Six upright fingers spread inside a tyre's bead. This part is the backbone of one finger, so we need 600 a year.

Heights are from the finger's lower pivot.
- A clevis on the inner face holds that pivot, with two M4 screws at height 0, 17 mm either side of centre.
- A guide block on the inner face takes the upper pivot, which slides between 228 and 297 mm. Its M4 screws come from the outer face, on centre at 212 and 328 mm, and must end flush.
- A plastic jaw, 46 mm wide, covers the outer face. Two M4 screws at −104 and two at 29 mm, all 17 mm off centre, fix it from outside. Two more at 322 mm go from the inner face into the jaw, which may shrink 1 mm or grow 3 mm there with damp and warmth.

Worst load: 140 N inward at 360 mm, on the jaw's tip.

The finger is a beam held at two pivots, with its load above the upper one. The moment peaks at 140 N × (360 − 228) mm = 18.5 N m.

I use a flat bar of 6061 aluminium, 46 × 8 mm and 460 mm long, laser-cut. Five 26 mm holes along the middle save 57 g. The highest, at 180 mm, is the weak section: 14,600 N mm on 20 × 8² / 6 = 213 mm³ gives 68 MPa, about a quarter of yield.

The screws for clevis and lower jaw go into M4 threads in the bar. The guide block's two holes are countersunk on the outer face, so the jaw lies flat over them.

At 322 mm a fixed screw would make the growing plastic bow the finger. Two slots, 4.5 mm wide, let the jaw's screws slide 1 mm down and 3 mm up. They are milled, as the screws must run along them.

The part in FreeCAD (millimetres):

```python
"""Spine. Drawn flat: y is the finger's height, z its outward way from the inner face."""

import FreeCAD as App
import Part
from FreeCAD import Vector

FINGER_W = 46
SPINE_T = 8
SPINE_LOW = -118
SPINE_HIGH = 342
SPINE_HOLE_D, SPINE_HOLE_ZS = 26, (-80, -40, 70, 125, 180)
JAW_SCREW_Y, JAW_FACE_SCREW_ZS, JAW_BACK_SCREW_Z = 17, (-104, 29), 322
JAW_SLIDE = (-1, 3)  # the nylon jaw grows with damp and warmth: its back screws, only snug, slide so far in slots of the spine
BLOCK_NUT_ZS = (212, 328)
CLEAR = {3: 3.4, 4: 4.5, 5: 5.5, 6: 6.6, 8: 9, 12: 13}


def countersunk(d, depth):
    """A clearance hole below z = 0 for an ISO 10642 head."""
    hole = Part.makeCylinder(CLEAR[d] / 2, depth, Vector(0, 0, -depth))
    head = Part.makeCone(d / 2, 1.12 * d, 0.62 * d, Vector(0, 0, -0.62 * d))
    return hole.fuse(head)


def jaw_slots():
    """The slots of the jaw's back screws; y is the finger's height."""
    r = CLEAR[4] / 2
    low, high = [JAW_BACK_SCREW_Z + s for s in JAW_SLIDE]
    slots = []
    for x in (JAW_SCREW_Y, -JAW_SCREW_Y):
        outline = [
            Part.LineSegment(Vector(x + r, low, 0), Vector(x + r, high, 0)),
            Part.Arc(Vector(x + r, high, 0), Vector(x, high + r, 0), Vector(x - r, high, 0)),
            Part.LineSegment(Vector(x - r, high, 0), Vector(x - r, low, 0)),
            Part.Arc(Vector(x - r, low, 0), Vector(x, low - r, 0), Vector(x + r, low, 0)),
        ]
        slots.append(Part.Face(Part.Wire([c.toShape() for c in outline])))
    return slots


spine = Part.makeBox(FINGER_W, SPINE_HIGH - SPINE_LOW, SPINE_T, Vector(-FINGER_W / 2, SPINE_LOW, 0))
spine = spine.makeFillet(2, [e for e in spine.Edges if e.BoundBox.ZLength > SPINE_T / 2])

cuts = [Part.makeCylinder(SPINE_HOLE_D / 2, SPINE_T, Vector(0, z, 0)) for z in SPINE_HOLE_ZS]
cuts += [
    Part.makeCylinder(4 / 2, SPINE_T, Vector(k * JAW_SCREW_Y, z, 0))
    for k in (1, -1)
    for z in (0, *JAW_FACE_SCREW_ZS)
]
cuts += [slot.extrude(Vector(0, 0, SPINE_T)) for slot in jaw_slots()]
cuts += [countersunk(4, SPINE_T).translated(Vector(0, z, SPINE_T)) for z in BLOCK_NUT_ZS]

result = spine.cut(cuts)
Part.show(result)
```
